Plastic turntables of cups lift off an analyzer for loading. Design the hub that stays on the spindle and carries, centres and turns them. Two per machine, 600 a year.

Datum: the turntable's underside, z = 0, on the spindle's axis.

- Turntable: 0.5 kg loaded, with a sleeve of 16.2 mm bore at the bottom, 21.5 mm tall, and a 4.2 mm drive hole at radius 21 through its 2 mm floor.
- It must drop on by hand, at one angle only.
- Spindle: 7.97 mm across, from an 11 mm shoulder at z -3 up to z 17. It has a flat 0.5 mm deep round z 9, which sets the angle.
- A collar on the deck below, 42 mm across its top at z -4, keeps spills out of the bearings. Liquid must not drip inside it.
- Up to 2.1 N m. Splashes of buffer and serum.
- The hub comes off for service, from above.

The hub is a round platter with a neck, so it is turned from 6061. Bore, neck and resting face can then run true to each other.

The neck is 16 mm across and 21.5 mm tall, with a 1 mm chamfer at its top. It fills the turntable's sleeve with 0.1 mm of play a side at the bottom, and centres the wheel before the drive pin meets its hole.

The platter is 50 mm across and 3 mm thick. It rests on the spindle's shoulder and overhangs the deck's collar by 4 mm all round, 1 mm above it, so drips from its rim fall outside. The spindle ends 4.5 mm below the neck's top. In a bore open at the top, splashes would gather there and seep down the 0.015 mm gap round the spindle, inside the collar. So the bore is blind. It is drilled and reamed from below to z 18, 1 mm past the spindle's end, and the drill's point leaves 1.1 mm of metal above it. With the neck toward the chuck, bore, neck and resting face can still be cut in one clamping. The set screw's hole opens into the bore too, so the screw goes in with medium thread locker round its outer turns, which seals its thread and still lets it out for service. Stainless steel and an anodised thread hardly set the locker off, so it is used with its activator.

A reamed hole of 3.98 mm at radius 21 grips a 4 mm stainless steel pin. At 2.1 N m the pin takes 2.1 / 0.021 = 100 N. That is 8 MPa on the aluminium on average, and about 50 at the hole's edge, since the load sits above the platter.

An M4 set screw at z 9 bears on the spindle's flat. It is in line with the pin, so the flat also sets the wheel's angle. With the wheel off, it can be reached from the side.

Bare 6061 and plain steel don't stand the splashes: the salt in buffer and serum pits the one and rusts the other. So the hub has a sealed 10 µm anodised coat, its sizes holding after coating, and its pin and set screw are stainless.

The model, in OpenSCAD:

```openscad
// Wheel hub, of 6061 with a sealed 10 micron anodised coat. Its sizes hold after coating.

$fn = 96;
eps = 0.01;

HUB_D = 16;
HUB_HEIGHT = 21.5;
PIN_R = 21;
PIN_SEAT = 3.98;
SPINDLE_D = 8;
BORE_TOP = 18;  // blind, 1 past the spindle's end, so that no splash gets in from above
BORE_TIP = 20.4;  // where the drill's 118 degree point ends

// A hole down from the origin, to depth under the screw's head.
module drill(d, depth) {
    translate([0, 0, -depth])
        cylinder(d = d, h = depth + eps);
}

difference() {
    rotate_extrude()
        polygon([
            [SPINDLE_D / 2, -3],
            [25, -3],
            [25, 0],
            [HUB_D / 2, 0],
            [HUB_D / 2, HUB_HEIGHT - 1],
            [HUB_D / 2 - 1, HUB_HEIGHT],
            [0, HUB_HEIGHT],
            [0, BORE_TIP],
            [SPINDLE_D / 2, BORE_TOP]
        ]);

    translate([PIN_R, 0, 0])
        drill(PIN_SEAT, 3 + eps);

    translate([HUB_D / 2, 0, 9])
        rotate([0, 90, 0])
            drill(4, 6);
}
```
